- Cross pin that joins the two plates of a detent lever in a transfer switch. Each lever has two: one is the axle of a roller, the other takes the push of a spring.
- The plates are 1.5 mm thick, with 2.2 mm holes. On their pivot there is 8.6 mm for both plates and the space between them; they need a little play in it.
- Roller: 3 mm bore, 5 mm long. It must turn freely, and brings up to 105 N.
- Spring guide: a flat nose, 5 mm wide along the pin, pushes with up to 50 N and rocks a little.
- Nothing may stand out more than 0.9 mm beyond the plates: a pawl passes in front.
- Greased for life, enclosed.
- One design for both places, 80,000 a year.

The pin has to space the plates, hold them together and serve as an axle. A shouldered pin riveted at both ends does all three without loose clips.

Between its shoulders it is 5.4 mm long. The roller then has 0.4 mm of play, and the lever measures 8.4 mm over its plates, 0.2 less than its pivot allows. The body is 2.9 mm in diameter, which gives the 3 mm bore a running fit.

The roller's 105 N decides the strength, as the spring's end carries only half. Spread over 5 mm, and held by plates whose middles are 6.9 mm apart, it bends the pin with 52.5 x 2.2 = 116 N mm, or 48 MPa. Soft C10C is therefore strong enough, and it must be soft to be riveted.

Spigots of 2.2 mm pass through the plates and are spun to heads 0.55 mm high, clear of the pawl. Both are extruded on the header, which suits the number, and the pin is zinc plated.

The part in FreeCAD (millimetres):

```python
"""Lever pin."""

import FreeCAD as App
import Part
from FreeCAD import Vector

GAP = 0.1
ROLLER_BORE = 3
LEVER_T = 1.5
LEVER_Z = (12, 18.9)
SPIGOT_D = 2.2
LEVER_PIN_D = ROLLER_BORE - GAP


def both_ways(*corners):
    """The corners of one half, followed by their mirror images in the other."""
    return (*corners, *[(x, -y) for x, y in corners[::-1]])


def turned(*corners):
    """A profile of (radius, z) revolved about Z."""
    points = [Vector(x, 0, z) for x, z in corners]
    profile = Part.Face(Part.makePolygon(points + points[:1]))
    return profile.revolve(Vector(0, 0, 0), Vector(0, 0, 1), 360)


def riveted_end(d, shoulder, plate, riveted):
    """Profile of a spigot through a plate that lies behind the shoulder: with its spun head, or with the stock for it."""
    r, face, high = d / 2, shoulder - plate, d / 4
    head = ((r, face), (1.4 * r, face), (1.2 * r, face - high), (0, face - high)) if riveted else ((r, face - 1.7 * high), (0, face - 1.7 * high))
    return (r, shoulder), *head


def lever_pin_profile(riveted):
    shoulder = (LEVER_Z[0] + LEVER_T - LEVER_Z[1]) / 2
    return both_ways(*riveted_end(SPIGOT_D, shoulder, LEVER_T, riveted)[::-1], (LEVER_PIN_D / 2, shoulder))


riveted = True

pin = turned(*lever_pin_profile(riveted))

result = pin
Part.show(result)
```
